Main housing of a 50 W servo motor: it bolts to the machine, holds stator and front bearing, and leads their heat away. Datum: axis and 54 mm square mounting face; z runs into the motor, y up.

Machine: 50 H7 recess 3 deep, four M4 socket screws on PCD 60 driven from behind. Seal: 25x7, inner end at z 4.7. Bearing: 22x7 from z 5.7, then a 0.1 shim and a 22x1 circlip; 146 N radial, 62 N axial. Stator: 47.94 across, stops at z 14.9; coil ends and their insulator at radius 14.9-22.7 reach z 9.6, a 4 mm key at -y reaches z 7.6. Bracket at z 31: 47.98 spigot, M2.5 screws at (±23.1, ±13.6) reaching 6.6 in, 2.5 dowel at (13.6, -23.1). Cable outlet: seals on y 26.3 from z 21.

Torque 0.49 N m, 70 °C. 20,000 a year.

Heat has to reach the mounting plate and the seats must run true, so flange and body are one piece. At 20,000 a year that is a die casting in A380, with 0.9° of draft and about 0.5 mm of stock where it is machined, but only 0.2 to 0.4 mm on the cable outlet's flat. Bearing and stator seats are bored in one chucking.

The 48 mm stator bore leaves a 0.03 mm bond gap. Corner channels clear the M4 heads, and the wall between channel and bore is 1.8 mm at its thinnest. The bearing sits in a hub that stands inside the coil ends, with about 3 mm of wall. Its groove starts at the bearing's end, so shim and circlip fill it.

Four pockets in the pilot's end, 5 mm deep, and cored recesses behind the ribs between them keep the front wall near 3 mm. Two cast ribs form a fork for the stator's key. The pilot is 2.5 mm high and stays off the recess floor.

CAD program (CadQuery, mm):

```python
"""Frame."""

from math import cos, radians, tan
import cadquery as cq

SIDE, CORNER_R, FLANGE_T = 54, 5, 5
HALF = SIDE / 2
CHANNEL, CHANNEL_R, EDGE_R = 9.5, 3.7, 2  # corner channels clear ISO 4762 M4 heads
FRAME_END = 31
LENGTH = 71.5
STOCK = 0.5
LEAD_IN = 0.3
FRAME_DRAFT = 0.9
PAD = 26.3
PAD_START = 21
PILOT_D, PILOT_H, PILOT_CHAMFER = 49.99, 2.5, 0.5
MOUNT_PCD, MOUNT_D = 60, 4.5
POCKET_IN, POCKET_OUT, POCKET_DEPTH, RIB_W, RIB_SUNK = 15, 22.5, 5, 7, 0.4
SEAL_D = 25
SEAL_FLOOR = 4.7
HUB_ROOT_R, HUB_R, HUB_END, HUB_BORE = 14.4, 14, 14.9, 19
FLOOR_Z, FLOOR_R, FLOOR_FILLET, SHOULDER_R = 5.5, 22.8, 0.8, 23.1  # room of the front end turns
FORK_R, FORK_W, FORK_H = 21, 2.2, 3.7  # two ribs clock the stator
TIE_X = 23.1
TIE_Y = 13.6
TIE_DRILL = 8.2
TIE_THREAD = 7.4
TIES = [(sx * TIE_X, sy * TIE_Y) for sx, sy in ((1, 1), (-1, 1), (-1, -1), (1, -1))]
DOWEL_SUNK = 3.5
FRAME_DOWEL = (TIE_Y, -TIE_X)
DOWEL_CORE, DOWEL_DRILL = 2.3, 4.5
DOWEL_SEAT = 2.48
TAP_DRILL = {2.5: 2.05, 3: 2.5}
POINT = 140
FRONT_BEARING, FRONT_Z = (8, 22, 7, 12.5), 5.7
FRONT_SEAT = 22.02
FRONT_END = FRONT_Z + FRONT_BEARING[2]
BORE_GROOVE_D, BORE_GROOVE_W = 23, 1.1  # DIN 472, 22 x 1
LUG_W, KEY_ANGLE = 4, 270
FRAME_BORE = 48


def profile(*points):
    """A half section (r, z) to revolve about z."""
    return cq.Workplane("XZ").polyline(points).close()


def body_section(half):
    """The square with four corner channels."""
    inner = half - CHANNEL + 1
    return (
        cq.Sketch()
        .rect(2 * half, 2 * half)
        .rarray(2 * half - CHANNEL, 2 * half - CHANNEL, 2, 2)
        .rect(CHANNEL, CHANNEL, mode="s")
        .reset()
        .vertices(">X or <X or >Y or <Y")
        .fillet(EDGE_R)
        .reset()
        .vertices(cq.selectors.BoxSelector((-inner, -inner, -1), (inner, inner, 1)))
        .fillet(CHANNEL_R)
        .reset()
    )


def drill_point(d):
    return d / 2 / tan(radians(POINT / 2))


def blind_hole(size, core, drilled, finished):
    """A blind hole that is drilled, then tapped or reamed, from z = 0 down."""
    return profile((0, 0), (size / 2, 0), (size / 2, -finished), (core / 2, -finished), (core / 2, -drilled),
                   (0, -drilled - drill_point(core))).revolve()


def blind_thread(size, drilled, tapped):
    return blind_hole(size, TAP_DRILL[size], drilled, tapped)


def dowel_seat():
    return blind_hole(DOWEL_SEAT, DOWEL_CORE, DOWEL_DRILL, DOWEL_SUNK)


def winding_room():
    """The frame's cast hollow round its bearing hub, from the floor to the shoulder"""
    shoulder = HUB_END + STOCK
    room = (
        profile((HUB_ROOT_R, FLOOR_Z), (FLOOR_R, FLOOR_Z), (SHOULDER_R, shoulder), (HUB_R, shoulder))
        .revolve()
        .edges("<Z")
        .fillet(FLOOR_FILLET)
    )
    fork_section = (
        cq.Sketch()
        .push([(FORK_R + 2, side * (LUG_W + FORK_W) / 2) for side in (1, -1)])
        .rect(4, FORK_W)
        .reset()
        .vertices()
        .fillet(0.8)
        .reset()
    )
    fork = (  # fork for the insulator's key
        cq.Workplane("XY", origin=(0, 0, FLOOR_Z))
        .placeSketch(fork_section)
        .extrude(FORK_H, taper=3)
        .rotate((0, 0, 0), (0, 0, 1), KEY_ANGLE)
    )
    cores = (  # the flange's ribs are cored from behind
        cq.Workplane("YX", origin=(0, 0, FLOOR_Z))
        .polarArray((HUB_ROOT_R + FLOOR_R) / 2, 45, 360, 4)
        .slot2D(5.6, 3)
        .extrude(4.6, taper=4)
    )
    return room.cut(fork).union(cores)


def frame_casting():
    front, back, shoulder = -PILOT_H - STOCK, FRAME_END + STOCK, HUB_END + STOCK
    seal, bore, seat, stator = (d / 2 - STOCK for d in (SEAL_D, HUB_BORE, FRONT_BEARING[1], FRAME_BORE))
    apex = RIB_W / 2 / cos(radians(45))
    arc = (
        cq.Sketch()
        .circle(POCKET_OUT)
        .circle(POCKET_IN, mode="s")
        .polygon([(0, apex), (HALF, HALF + apex), (-HALF, HALF + apex), (0, apex)], mode="i")
        .reset()
        .vertices()
        .fillet(1.2)
        .reset()
    )
    pocket = (  # one of four arcs between the diagonal ribs
        cq.Workplane("XY", origin=(0, 0, front))
        .placeSketch(arc)
        .extrude(POCKET_DEPTH + STOCK, taper=4)
        .faces(">Z")
        .edges()
        .fillet(0.6)
    )
    flange = cq.Sketch().rect(SIDE, SIDE).vertices().fillet(CORNER_R).reset()
    base = cq.Workplane("XY", origin=(0, 0, -STOCK))
    casting = (
        base.placeSketch(flange)
        .extrude(FLANGE_T + STOCK, taper=FRAME_DRAFT)
        .union(base.placeSketch(body_section(HALF)).extrude(back + STOCK, taper=FRAME_DRAFT))
        .union(profile((0, front), (PILOT_D / 2 + 0.35, front), (PILOT_D / 2 + STOCK, -STOCK), (0, -STOCK)).revolve())
    )
    for angle in (0, 90, 180, 270):
        casting = casting.cut(pocket.rotate((0, 0, 0), (0, 0, 1), angle))
    rib_relief = profile((POCKET_IN - 0.2, front), (POCKET_OUT + 0.2, front), (POCKET_OUT, RIB_SUNK - PILOT_H),
                         (POCKET_IN, RIB_SUNK - PILOT_H)).revolve()  # the ribs lie below the two turned rims
    core = profile((0, front), (seal + 0.2, front), (seal - 0.2, SEAL_FLOOR - STOCK), (bore + 0.1, SEAL_FLOOR - STOCK),
                   (bore - 0.1, FRONT_Z + STOCK), (seat - 0.3, FRONT_Z + STOCK), (seat + 0.2, shoulder),
                   (stator - 0.25, shoulder), (stator + 0.25, back), (0, back)).revolve()
    return casting.cut(rib_relief).cut(winding_room()).cut(core)


pilot, seal, bore, seat, groove, stator = (d / 2 for d in (PILOT_D, SEAL_D, HUB_BORE, FRONT_SEAT, BORE_GROOVE_D, FRAME_BORE))
tapped, reamed = blind_thread(2.5, TIE_DRILL, TIE_THREAD), dowel_seat()
front_turning = profile(
    (0, -FLANGE_T), (SIDE, -FLANGE_T), (SIDE, 0), (pilot, 0), (pilot, PILOT_CHAMFER - PILOT_H),
    (pilot - PILOT_CHAMFER, -PILOT_H), (seal + LEAD_IN, -PILOT_H), (seal, LEAD_IN - PILOT_H), (seal, SEAL_FLOOR),
    (bore, SEAL_FLOOR), (bore, FRONT_END), (0, FRONT_END)).revolve()
back_turning = profile(
    (0, FRONT_Z), (seat, FRONT_Z), (seat, FRONT_END), (groove, FRONT_END), (groove, FRONT_END + BORE_GROOVE_W),
    (seat, FRONT_END + BORE_GROOVE_W), (seat, HUB_END - LEAD_IN), (seat + LEAD_IN, HUB_END), (stator, HUB_END),
    (stator, FRAME_END - LEAD_IN), (stator + LEAD_IN, FRAME_END), (SIDE, FRAME_END), (SIDE, FRAME_END + 1),
    (0, FRAME_END + 1)).revolve()  # seats of bearing and stator
pad = cq.Workplane("XY", origin=(0, PAD, PAD_START)).box(SIDE, 1, LENGTH, centered=(True, False, False))
mounts = (
    cq.Workplane("XY", origin=(0, 0, -FLANGE_T))
    .polarArray(MOUNT_PCD / 2, 45, 360, 4)
    .circle(MOUNT_D / 2)
    .extrude(FRAME_END + 2 * FLANGE_T)
)
frame = frame_casting().cut(front_turning).cut(back_turning).cut(pad).cut(mounts)
for x, y in TIES:
    frame = frame.cut(tapped.translate((x, y, FRAME_END)))
frame = frame.cut(reamed.translate((*FRAME_DOWEL, FRAME_END)))

result = frame
```
